The push-button boxes on the manipulator's handle are lengths of 30 x 40 mm tube with a 2.5 mm wall. Their valves go in through a window in the 30 mm wide back, 112 x 19 with 4 mm corners. Something has to close that window and still come off with a hex key when a tube needs changing. The tube's back has two M3 threads on its centre line, 61 mm either side of the middle, and its long edges are rounded at 5. Keep the inside clear: small air tubes run right behind. Hands brush past it all day. We fit 120 a year.

A flat strip is enough. There is no pressure to hold, only fingers and dirt to keep out.

I laser-cut it from 2 mm DC01 sheet, 132 x 22 with 4 mm corners, tumble the blanks until every edge is rounded to about 0.3 mm, and then paint them. Straight from the laser the edges are sharp all round, and would scratch the hands that brush past. It laps the window by 1.5 mm along the sides and 10 at the ends. It can't go much wider, because the tube's flat is only 20 mm and a broader strip would stand proud over the rounded edges.

Two 3.4 holes at 61 mm from the middle take M3 x 5 screws, with 3.3 mm of steel left outside them. Cover and wall together are 4.5 thick, so the screws show only half a millimetre inside, clear of the tubes. A thinner sheet would let them reach further in.

CAD program (build123d, mm):

```python
"""Box cover."""

from build123d import *

POD_COVER = (132, 22, 2)
POD_SCREW_X = 61
METRIC = {3: (0.5, 2.5, 3.4, 5.5, 2.5, 5.5, 2.4), 4: (0.7, 3.3, 4.5, 7, 3, 7, 3.2), 5: (0.8, 4.2, 5.5, 8.5, 4, 8, 4.7), 6: (1, 5, 6.6, 10, 5, 10, 5.2),
          8: (1.25, 6.8, 9, 13, 6, 13, 6.8), 10: (1.5, 8.5, 11, 16, 8, 16, 8.4), 12: (1.75, 10.2, 13.5, 18, 10, 18, 10.8), 14: (2, 12, 15.5, 21, 12, 21, 12.8),
          16: (2, 14, 17.5, 24, 14, 24, 14.8), 20: (2.5, 17.5, 22, 30, 17, 30, 18)}
CLEAR = {d: row[2] for d, row in METRIC.items()}
SIDES = (-1, 1)
POD_SCREWS = [Pos(s * POD_SCREW_X, 0) for s in SIDES]

with BuildPart() as cover:
    with BuildSketch():
        RectangleRounded(*POD_COVER[:2], 4)
    extrude(amount=POD_COVER[2])  # tumbled before painting, every edge rounded to about 0.3
    with Locations(*POD_SCREWS):
        Hole(CLEAR[3] / 2)

result = cover.part
```
